The driving pulley of a slow belt drive, in a toy that turns a sheet of paper under a pen.

- It turns with an upright steel shaft whose end is 1.92 mm thick and knurled.
- It stands on the end of a 5.4 mm motor output, the datum. From 5 mm above that the shaft thickens to 2 mm, so the pulley must end there.
- The belt is round rubber, 1.5 mm thick, and runs level with its centre 2 mm above the datum.
- The driven pulley measures 34.5 mm at the belt's centre. It should turn once for 6.1 to 6.4 turns of this one.
- The belt slips before it passes 0.002 N·m here.
- Speed is 90 rpm, indoors. 20,000 a year.

The ratio fixes the groove. With its root at 4 mm, the centre of a 1.5 mm belt runs on 5.5 mm, and 34.5/5.5 = 6.27. The groove is round-bottomed, 1.8 mm wide at the rim, and centred 2 mm up in a 4 mm rim, level with the belt. The rim is 6 mm across, which leaves flanges 1 mm high to keep the belt in.

A 1.9 mm bore leaves 1.05 mm of wall under the groove. The knurled shaft stretches that wall for good, so I choose polypropylene, which gives where a brittle plastic would crack. The torque is small, and the press fit alone carries it.

A short hub above the rim brings the height to 5 mm, the full length allowed, to grip as much of the shaft as it can. Both mouths of the bore have a 0.3 mm lead-in. The part is moulded, with a core pin for the bore and two slides for the groove.

CAD program (FreeCAD, mm):

```python
"""Small pulley."""

from math import radians, tan
import FreeCAD as App
import Part
from FreeCAD import Vector

LEAD_IN = 0.3
GROOVE_R = 0.8
DRAFT = 1
STEP_FILLET = 0.3
PULLEY_D, PULLEY_ROOT_D, PULLEY_RIM_H, PULLEY_GROOVE_W = 6, 4, 4, 1.8
PULLEY_HUB_D, PULLEY_H = 4, 5
OUTPUT_BORE_D = 1.9


def revolved(wire):
    return Part.Face(wire).revolve(Vector(0, 0, 0), Vector(0, 0, 1), 360)


def turned(*outline):
    """The solid that an outline of (radius, z) points sweeps about Z."""
    points = [Vector(x, 0, z) for x, z in outline]
    return revolved(Part.makePolygon(points + points[:1]))


def bore(d, z0, z1):
    """A bore with a lead-in at both mouths."""
    r = d / 2
    return turned((0, z0), (r + LEAD_IN, z0), (r, z0 + LEAD_IN), (r, z1 - LEAD_IN), (r + LEAD_IN, z1), (0, z1))


def sheave(d, root_d, rim_h, groove_w, hub_d, height):
    """A pulley blank: a rim with a round-bottomed belt groove, and a raised hub or face."""
    r, mid, centre = d / 2, rim_h / 2, root_d / 2 + GROOVE_R
    top_r = hub_d / 2 - (height - rim_h) * tan(radians(DRAFT))
    outline = [(centre, mid + GROOVE_R), (r, mid + groove_w / 2), (r, rim_h), (hub_d / 2, rim_h), (top_r, height), (0, height),
               (0, 0), (r, 0), (r, mid - groove_w / 2), (centre, mid - GROOVE_R)]
    points = [Vector(x, 0, z) for x, z in outline]
    groove = Part.Arc(points[-1], Vector(root_d / 2, 0, mid), points[0]).toShape()
    blank = revolved(Part.Wire(Part.makePolygon(points).Edges + [groove]))

    corners = ((hub_d / 2, rim_h), (r, rim_h), (r, 0))
    edges = [e for e in blank.Edges if isinstance(e.Curve, Part.Circle)
             and any(abs(e.Curve.Radius - x) < 1e-5 and abs(e.Curve.Center.z - z) < 1e-5 for x, z in corners)]
    return blank.makeFillet(STEP_FILLET, edges)


pulley = sheave(PULLEY_D, PULLEY_ROOT_D, PULLEY_RIM_H, PULLEY_GROOVE_W, PULLEY_HUB_D, PULLEY_H)
pulley = pulley.cut(bore(OUTPUT_BORE_D, 0, PULLEY_H))

result = pulley
Part.show(result)
```
